- Collects hot coolant at the head of an engine radiator and spreads it over the core.
- Datum: the middle of the core's top face.
- Core: 25 flat tubes, 48 x 4 mm with 1.7 mm corners, at 18 mm pitch. They stand 6 mm above the datum.
- Ends: two flat side plates, 464 mm apart and 80 mm deep, close it.
- Engine side, seen from the engine: a hose neck of 32 mm diameter, 50 mm to the left and 30 mm up. A tapped boss of 24 mm for a stay sits 80 mm to the right at the same height.
- Top: a filler neck with a spigot of 36 mm, in the middle.
- Pressure 0.9 bar, coolant near 100 °C. All joints are brazed in one furnace heat.
- Yearly need: 1,500.

Since the side plates close the ends, the tank can be a length of tube, with no folded corners to seal. I use 60 x 60 x 3 mm square aluminium tube, cut to 464 mm. It brazes together with the core.

The width follows from the core: slots of 48.1 mm must lie within the flat of the wall, inside its 4 mm corners. The slots and the two round holes are 0.1 mm over their mates, for the braze to creep in. The hose hole sits at mid-height, and the stay's boss needs none.

Brazing softens the alloy, so I check the wall for that. Over a 54 mm span, 0.09 MPa bends it to about 15 MPa, which soft aluminium bears.

CAD program (CadQuery, mm):

```python
"""Radiator top tank.

The origin is the middle of the tank, 30 mm above the core's top face; the engine lies toward -X.
"""

import cadquery as cq

PLATE = 3
CORE_Z = (470, 930)
HEADER = 60
TUBES = 25
TUBE = (48, 4)
FIN_HIGH = 14
TUBE_CORNER = 1.7
BRAZE_GAP = 0.1
FILLER_SPIGOT = 36
CORE_HALF = (TUBES * TUBE[1] + (TUBES + 1) * FIN_HIGH) / 2
TUBE_Y = [(k - TUBES // 2) * (TUBE[1] + FIN_HIGH) for k in range(TUBES)]
TOP_NECK = (50, CORE_Z[1] + HEADER / 2)
WATER_BORE = 32


def radiator_tank(way, neck_y):
    """A square tube with slots for the core in the wall that looks that way along z."""
    inside = HEADER - 2 * PLATE
    bore = cq.Workplane("XY").box(inside, 2 * CORE_HALF, inside).edges("|Y").fillet(1)
    slot = (
        cq.Sketch()
        .rect(TUBE[0] + BRAZE_GAP, TUBE[1] + BRAZE_GAP)
        .vertices()
        .fillet(TUBE_CORNER + BRAZE_GAP / 2)
    )
    slots = (
        cq.Workplane("XY", origin=(0, 0, way * HEADER / 2))
        .pushPoints([(0, y) for y in TUBE_Y])
        .placeSketch(slot)
        .extrude(-way * PLATE)
    )
    neck = (
        cq.Workplane("YZ", origin=(0, neck_y, 0))
        .circle((WATER_BORE + BRAZE_GAP) / 2)
        .extrude(-HEADER)
    )
    return (
        cq.Workplane("XY")
        .box(HEADER, 2 * CORE_HALF, HEADER)
        .edges("|Y")
        .fillet(4)
        .cut(bore)
        .cut(slots)
        .cut(neck)
    )


filler = cq.Workplane("XY").circle((FILLER_SPIGOT + BRAZE_GAP) / 2).extrude(HEADER)
tank = radiator_tank(-1, TOP_NECK[0]).cut(filler)

result = tank
```
